On each side of a warehouse robot, a rocker joins one drive wheel and one front castor and swings on a pin between them. This is its main plate; 600 are needed a year. Datum: the wheel's axle line at floor level, y rearward, z up, x outward from the robot's centre.

- Wheel reducer at y = 0, z = 100: pilot 90, six M6 on a 108 circle, flange 125 against the inner face.
- Wheel: its inner face is at x = 395. The plate's outer face is at x = 385, with the M6 heads between.
- Pivot boss, 44 outside, at y = -320, z = 110.
- Castor pad, 90 long, at y = -675, top at z = 114.5, castor centre at x = 340. The castor's wheel trails 25 mm from that centre and swivels all round.
- Stops at z = 70.7, up to 55 mm either side of the pivot, must allow 1.4° of swing.
- Worst load: 4.2 kN at the pivot, 2.2 on the wheel and 2.0 on the castor.

All the interfaces lie in one upright plane, so a flat plate will do: 12.7 mm S355, laser-cut and drilled, then welded to boss and castor pad.

Bending peaks at the pivot, where the castor's 2.0 kN acts at 355 mm. There the plate is 96 mm deep, from z = 72 to 168. Allowing for the 44.3 mm boss hole, the stress is about 54 MPa. Toward the castor the plate tapers to 34 mm at its tip.

The wheel runs 46 mm outside the plate and twists it with about 100 N m. That gives 3 x 100,000 / (96 x 12.7²) = 19 MPa. The castor twists its end harder. With its wheel trailing inward it runs 64 mm inside the plate and makes 127 N m, and at the pad's rear edge the plate is only 39 mm deep. For so stubby a section the stress is 127,000 / (0.267 x 39 x 12.7²) = 76 MPa. With the 28 MPa of bending there, that is equivalent to 135 MPa: well under the 355 at which S355 yields, but a reason not to go much thinner.

The underside is straight at z = 72 past both stops, so it lands on them at 1.4°. Behind and above the axle the plate reaches 68 mm from its centre, just enough to back the reducer's flange. The pilot hole has 0.3 mm of clearance.

The model, in build123d:

```python
"""Rocker plate, drawn flat: x here is the robot's y (rearward), y is its z (up), and z is its x, outward from the plate's inner face at 372.3."""

import math
from build123d import *

PLATE = 9.53
THICK = 12.7
CLEAR = {3: 3.4, 4: 4.5, 5: 5.5, 6: 6.6, 8: 9, 10: 11, 12: 13.5, 16: 17.5}  # ISO 273 clearance holes
WHEEL_D = 200
AXLE_Z = WHEEL_D / 2
ROCKER_PIVOT = (-320, 110)
ROCKER_LOW = 72
ROCKER_HUB_R = 68
ROCKER_RIBS = (ROCKER_PIVOT[0] - 50, ROCKER_PIVOT[0] + 50)
BOSS_D = 44
FRONT_CASTOR = (340, -675)
CASTOR_H = 105
WHEEL_REDUCER = (90, 87, 90, 12, 108, 6, 6, 70, 25.7, 0)


def polar(r, degrees, centre=(0, 0)):
    return centre[0] + r * math.cos(math.radians(degrees)), centre[1] + r * math.sin(math.radians(degrees))


def ring_of(d, count, start=0):
    return [polar(d / 2, start + 360 * k / count) for k in range(count)]


def around(centre, offsets):
    return [(centre[0] + x, centre[1] + y) for x, y in offsets]


class Outline(BaseSketchObject):
    """A polygon of corners (x, y) or (x, y, radius); r rounds those that name no radius."""

    def __init__(self, corners, r=0, mode=Mode.ADD):
        at, ends, edges = [Vector(*p[:2]) for p in corners], [], []
        for k, p in enumerate(at):
            radius = corners[k][2] if len(corners[k]) > 2 else r
            a, b = (at[k - 1] - p).normalized(), (at[(k + 1) % len(at)] - p).normalized()
            half = math.acos(max(-1, min(1, a.dot(b)))) / 2
            back = radius / math.tan(half)
            ends.append((p + a * back, p + (a + b).normalized() * (radius / math.sin(half) - radius) if radius else None, p + b * back))
        for (start, middle, end), following in zip(ends, ends[1:] + ends[:1]):
            if middle is not None:
                edges.append(Edge.make_three_point_arc(start, middle, end))
            if (following[0] - end).length > 1e-6:
                edges.append(Edge.make_line(end, following[0]))
        face = Face(Wire(edges))
        super().__init__(face if face.normal_at().Z > 0 else -face, mode=mode)


def holes(d, points):
    with Locations(*points):
        Circle(d / 2, mode=Mode.SUBTRACT)


def reducer_screws(reducer):
    return ring_of(reducer[4], reducer[6], 180 / reducer[6])


pad_top, tip, r = CASTOR_H + PLATE, FRONT_CASTOR[1] - 40, ROCKER_HUB_R
with BuildPart() as plate:
    with BuildSketch():
        Outline([(r, AXLE_Z - r, r - 1), (r, AXLE_Z + r, r - 1), (ROCKER_RIBS[0], AXLE_Z + r, 200), (tip, pad_top + 34, 10), (tip, pad_top),
                 (FRONT_CASTOR[1] + 100, pad_top, 40), (ROCKER_RIBS[0] - 40, ROCKER_LOW, 40), (-r - 20, ROCKER_LOW, 15), (-r + 20, AXLE_Z - r, 30)])
        holes(WHEEL_REDUCER[2] + 0.3, [(0, AXLE_Z)])
        holes(CLEAR[6], around((0, AXLE_Z), reducer_screws(WHEEL_REDUCER)))
        holes(BOSS_D + 0.3, [ROCKER_PIVOT])
    extrude(amount=THICK)

result = plate.part
```
